To change a robot's suction lance quickly, its barrel sits on a plate of its own, and that plate bolts to an adapter on the arm. Design the plate, for 3,000 lances a year.

The axis is the datum. The adapter is 58 mm across, with M4 threads at (±11.5, ±21.5) mm and a 5 mm locating pin at (-15.75, 0) that stands 4.5 mm proud. Its middle has a 10 mm bore, 4 mm deep. The barrel is 35 mm across, with four M4 threads on a 24 mm circle at 45 degrees. Its 10 mm spigot is 11 mm long and should reach into the adapter too.

The barrel's screws come from the adapter's side, and the two faces must meet flat. Picking puts up to 10 N m of bending on the joint.

The two sets of screws work from opposite sides. The inner four hold the barrel and have to vanish under the adapter, so their heads sit in pockets 8 mm wide and 4.5 mm deep. With a thickness of 8 mm, 3.5 mm stays under each head, and the 11 mm spigot still enters the adapter by 3 mm. One spigot therefore centres all three pieces.

The outer four stay in reach beside the barrel: their heads clear its 35 mm by 3.4 mm, and lie inside the plate's 58 mm rim. Undoing them takes the lance off with its barrel still mounted. A reamed hole for the pin brings it back at the same angle.

10 N m puts about 200 N on each of two barrel screws, which is little for an M4, so 6061-T6 will do. The disc is turned from bar, and all its holes are made in one set-up to keep them true to each other.

CAD program (FreeCAD, mm):

```python
"""Barrel plate."""

import math
import FreeCAD as App
import Part
from FreeCAD import Vector

CENTRE = (0, 0)
CLEARANCE = {3: 3.4, 4: 4.5, 5: 5.5, 6: 6.6, 8: 9}
LEAD_IN = 0.4

FLANGE_BOLTS = 31.5
FLANGE_PIN = 5
ADAPTER_D = 58
LANCE_PLATE, BARREL_SPIGOT, BARREL_SCREWS, LANCE_PLATE_SCREWS = 8, 10, (24, 4, 4), (11.5, 21.5)


def polar(radius, degrees):
    return radius * math.cos(math.radians(degrees)), radius * math.sin(math.radians(degrees))


def bolt_circle(diameter, count, start=0.0, centre=(0, 0)):
    return [(centre[0] + u, centre[1] + v) for u, v in (polar(diameter / 2, start + 360 * k / count) for k in range(count))]


def half_section(points):
    """A (radius, z) profile to revolve about Z."""
    corners = [Vector(r, 0, z) for r, z in points]
    return Part.Face(Part.makePolygon(corners + corners[:1]))


def grid(du, dv, centre=(0, 0)):
    return [(centre[0] + su * du, centre[1] + sv * dv) for su in (-1, 1) for sv in (-1, 1)]


def ring(screws, centre=CENTRE):
    """Places of a ring of screws, half a step off the axes."""
    return bolt_circle(screws[0], screws[1], 180 / screws[1], centre)


def drill(diameter, depth, at):
    """A plain round cutter, down from the top of the plate."""
    return Part.makeCylinder(diameter / 2, depth, Vector(at[0], at[1], LANCE_PLATE - depth))


def bore(diameter, at):
    """A cutter through the plate, with a lead-in at the top."""
    r = diameter / 2
    section = half_section([(0, 0), (r, 0), (r, LANCE_PLATE - LEAD_IN), (r + LEAD_IN, LANCE_PLATE), (0, LANCE_PLATE)])
    return section.revolve(Vector(0, 0, 0), Vector(0, 0, 1), 360).translated(Vector(at[0], at[1], 0))


FLANGE_PIN_AT = (-FLANGE_BOLTS / 2, 0)
PLATE_SINK = 4.5

# z = 0 is the face on the barrel, and z runs toward the adapter
plate = Part.makeCylinder(ADAPTER_D / 2, LANCE_PLATE)
plate = plate.makeChamfer(LEAD_IN, [e for e in plate.Edges if isinstance(e.Curve, Part.Circle)])

cutters = [drill(8, PLATE_SINK, point) for point in ring(BARREL_SCREWS)]
cutters += [drill(CLEARANCE[BARREL_SCREWS[2]], LANCE_PLATE, point) for point in ring(BARREL_SCREWS)]
cutters += [drill(CLEARANCE[4], LANCE_PLATE, point) for point in grid(*LANCE_PLATE_SCREWS)]
cutters += [bore(FLANGE_PIN + 0.02, FLANGE_PIN_AT), bore(BARREL_SPIGOT, CENTRE)]

result = plate.cut(cutters)
Part.show(result)
```
